We need the earth terminal for a steel junction bracket that stands in vaults that flood. It mounts through a 12.5 mm hole in a 2 mm sheet flange, which is the datum. Behind the sheet it is held by a spring washer, 16 mm across and 2.5 mm thick, and an M10 nut 8.4 mm high. In front it must clamp one bare copper wire, from 2.6 mm solid to 8.4 mm stranded, under a bought M10 x 16 set screw with a dog point 7 mm across and 5 mm long. The crew works from the front, with the body held by an open spanner. There is room for 30 mm in front of the sheet. Annual need is 2,000.

A spanner has to hold the body, so it starts as 16 mm hexagon bar, in brass C360 that turns and taps easily; tin protects it beside the copper wire.

The wire goes through a 9 mm cross hole centred 7.5 mm from the sheet. The set screw comes down on it from the front through an M10 thread. The body is 24 mm high, so the screw still has about 7 mm of thread on the thickest wire. The hole runs on as a shallow groove across a flat-bottomed drilling, and the dog point can close to 1 mm over it, well under the 2.6 mm wire.

A 12.2 mm spigot centres the lug in the sheet. It is 1.5 mm long, shorter than the sheet is thick, so the washer clamps the sheet and not the spigot. The M10 stud is 15 mm long and passes the nut by about 2 mm.

The part in FreeCAD (millimetres):

```python
"""Ground lug."""

import math

import FreeCAD as App
import Part
from FreeCAD import Vector

THREAD_CHAMFER = 0.7
LUG_AF, LUG_H, LUG_STUD_L, LUG_THREAD, LUG_PITCH = 16, 24, 15, 10, 1.5
SPIGOT_D = 12.2
SPIGOT_L = 1.5
WIRE_D, WIRE_Z, LUG_TAP_Z, ANVIL_Z = 9, 7.5, 6, 3.5  # the wire hole runs on as a groove across the flat anvil

core_d = LUG_THREAD - LUG_PITCH

corner_r = LUG_AF / 2 / math.cos(math.radians(30))
corners = [
    Vector(corner_r * math.cos(math.radians(a)), corner_r * math.sin(math.radians(a)), 0)
    for a in range(0, 360, 60)
]
body = Part.Face(Part.makePolygon(corners + corners[:1])).extrude(Vector(0, 0, LUG_H))

spigot = Part.makeCylinder(SPIGOT_D / 2, SPIGOT_L, Vector(0, 0, -SPIGOT_L))
stud = Part.makeCylinder(LUG_THREAD / 2, LUG_STUD_L, Vector(0, 0, -LUG_STUD_L))
stud_end = min(stud.Edges, key=lambda e: e.CenterOfMass.z)
stud = stud.makeChamfer(THREAD_CHAMFER, [stud_end])
lug = body.multiFuse([spigot, stud]).removeSplitter()

core = Part.makeCylinder(core_d / 2, LUG_H - ANVIL_Z, Vector(0, 0, ANVIL_Z))
bore = Part.makeCylinder(LUG_THREAD / 2, LUG_H - LUG_TAP_Z, Vector(0, 0, LUG_TAP_Z))
lug = lug.cut(core.fuse(bore))

wire = Part.makeCylinder(WIRE_D / 2, 2 * LUG_AF, Vector(0, -LUG_AF, WIRE_Z), Vector(0, 1, 0))
lug = lug.cut(wire).removeSplitter()

result = lug
Part.show(result)
```
